- Closes a round gear room in the side of a robot's wrist, and keeps grease in and welding dust out.
- Comes off when the set screw of a gear inside has to be reached.
- Datum: the room's axis. The room is 50 mm across and opens in a flat face 79 mm across.
- Four M3 threads on a 60 mm circle, at 45° to the wrist's length.
- The room breathes through a vent elsewhere, so there is no pressure on the lid.
- A torch cable moves about outside; lid and screw heads together may stand out by 10 mm.
- 400 a year.

Nothing presses on this lid, so it only has to stay flat between four screws. A disc of mild steel 1.5 mm thick does that. With M3 cap heads it stands out 4.5 mm, less than half of what the cable allows.

I make it 68 mm across. That laps 9 mm over the room's edge for a ring of sealant, leaves 2.3 mm of steel outside the 3.4 mm screw holes, and stays inside the flat face, so a blade can get under the rim when the lid has to come off. It is laser cut, tumbled to take the burr off, and powder coated.

CAD program (build123d, mm):

```python
"""Wrist lid."""

import math
from typing import NamedTuple
from build123d import *

PITCH = {2.5: 0.45, 3: 0.5, 4: 0.7, 5: 0.8, 6: 1, 8: 1.25, 10: 1.5, 12: 1.75}
CLEARANCE = {2.5: 2.9, 3: 3.4, 4: 4.5, 5: 5.5, 6: 6.6, 8: 9, 10: 11}
COUNTERBORE = {2.5: 5, 3: 6.5, 4: 8, 5: 10, 6: 11, 8: 14.5, 10: 17.5}
UP, DOWN = (Align.CENTER, Align.CENTER, Align.MIN), (Align.CENTER, Align.CENTER, Align.MAX)


def far(x, y, z):
    """A plane that looks toward +y."""
    return Plane((x, y, z), (1, 0, 0), (0, 1, 0))


def polar(radius, angle, x=0, y=0):
    return x + radius * math.cos(math.radians(angle)), y + radius * math.sin(math.radians(angle))


def ring(diameter, count, start=0):
    return [polar(diameter / 2, start + 360 * k / count) for k in range(count)]


class Screws(NamedTuple):
    """A set of cap screws. The face is the joint between the two pieces, and looks toward the heads."""
    face: Plane
    points: list
    m: float
    length: float
    grip: float
    kind: str = "ISO4762"

    @property
    def thread(self):
        return math.ceil(self.length - self.grip + 1.5 * PITCH[self.m])

    @property
    def drilled(self):
        return self.thread + math.ceil(2 * PITCH[self.m])

    def seen_from(self, place):
        return self._replace(face=Plane(Location(place).inverse() * self.face.location))

    def seats(self):
        return spots(self.face.offset(self.grip), self.points)


def spots(plane, points):
    return [plane.location * Pos(*point) for point in points]


def bore(plane, d, depth, points=((0, 0),)):
    """Round holes, from the plane down."""
    with Locations(*spots(plane, points)):
        Cylinder(d / 2, depth, align=DOWN, mode=Mode.SUBTRACT)


def clear(screws, sunk=0):
    """Clearance holes, with counterbores over the heads' seats."""
    bore(screws.face.offset(screws.grip), CLEARANCE[screws.m], screws.grip, screws.points)
    if sunk:
        bore(screws.face.offset(screws.grip + sunk), COUNTERBORE[screws.m], sunk, screws.points)


WRIST_INNER_Y = -30
WRIST_LID, WRIST_LID_D, WRIST_LID_T = far(0, WRIST_INNER_Y, 0), 68, 1.5
WRIST_LID_SCREWS = Screws(WRIST_LID, ring(60, 4, 45), 3, 8, WRIST_LID_T)

with BuildPart() as lid:
    Cylinder(WRIST_LID_D / 2, WRIST_LID_T, align=UP)
    clear(WRIST_LID_SCREWS.seen_from(WRIST_LID))

result = lid.part
```
